A drone's hull is a thin aluminium shell, and its six arms load the wall heavily where they join it. This part strengthens the wall from inside at each arm.

Datum: hull centre at the height of the arm axis, x outward along the arm.
- Wall: 0.61 mm 6061, inner face a sphere of 218.4 mm radius. The rim's bend starts about 74.5 mm up.
- Belly: inner face 61.4 mm down, joined to the wall by a 13.4 mm inside radius.
- Port for leads in the wall: 95.2 mm diameter on x; keep it open.
- Outside, a 0.61 mm flange of 112 mm diameter is bonded round the port.
- An upright rib in the arm's plane bears on this part 63 to 73 mm up, and again at the belly.
- Load: 150 N upward, 581 mm outside the wall, which makes 87 N m.
- It must enter by a 366 mm hatch. Every gram counts.
- 1,800 a year.

The 87 N m arrives at the flange's edge, where the wall alone is 0.61 mm. I add a bonded ring of 0.46 mm 6061-T6, so the metal just past that edge, above and below, is 0.61 + 0.46 = 1.07 mm; with the flange itself it is 0.61 + 0.61 + 0.46 = 1.68 mm. At the sides the ring ends with the flange and the wall stays 0.61 mm, but an upward load bends it least there.

The ring is an oval, 112 mm wide like the flange. Beside the port it is only about 8 mm wide. Above the port it is 26 mm, because that is where the load has to reach the rim; it stops at 74 mm, short of the bend. Below, it follows the belly's corner and runs about 9 mm onto the floor, so the lower half of the moment goes into the belly and the rib has metal under both ends.

The corner also seats the part, and a plug through the port centres it while the glue sets. The blank is cut by laser, solution-treated, pressed in one stroke while still soft from the quench, then aged to T6 and anodised.

The model, in CadQuery:

```python
"""Doubler. Bonded inside the wall, under a stub's flange. It spreads the arm's moment up to the rim and round the belly's corner into the floor,
and a rib is bonded on its head and foot. The corner seats it, and a plug through the port centres it while the glue sets."""

import math

import cadquery as cq

GLUE_LINE = 0.15
SHELL_WALL = 0.61
BODY_R, BELLY, BELLY_CORNER, SEAM = 219, 62, 14, 76
STUB_FLANGE_D = 112
STUB_PORT_D = 95.2
DOUBLER_T, DOUBLER_H, DOUBLER_TOP, DOUBLER_FOOT = 0.46, 140, 74, 190  # inside the wall at each stub
DOUBLER_RISE = GLUE_LINE + DOUBLER_T


def body(inset, top):
    r, floor = BODY_R - inset, inset - BELLY
    # the corner's centre is the same at every inset
    reach, corner_z = BODY_R - BELLY_CORNER, BELLY_CORNER - BELLY
    corner_x = math.sqrt(reach**2 - corner_z**2)
    return (
        cq.Workplane("YZ")
        .moveTo(0, floor)
        .lineTo(corner_x, floor)
        .tangentArcPoint((corner_x * r / reach, corner_z * r / reach), relative=False)
        .tangentArcPoint((math.sqrt(r**2 - top**2), top), relative=False)
        .lineTo(0, top)
        .close()
        .revolve(360, (0, 0), (0, 1))
    )


outline = (
    cq.Workplane("YZ", origin=(DOUBLER_FOOT, 0, 0))
    .moveTo(0, DOUBLER_TOP - DOUBLER_H / 2)
    .ellipse(STUB_FLANGE_D / 2, DOUBLER_H / 2)
    .moveTo(0, 0)
    .circle(STUB_PORT_D / 2)
    .extrude(BODY_R - DOUBLER_FOOT)
)

doubler = (
    body(SHELL_WALL + GLUE_LINE, SEAM)
    .cut(body(SHELL_WALL + DOUBLER_RISE, SEAM))
    .intersect(outline)
)

result = doubler
```
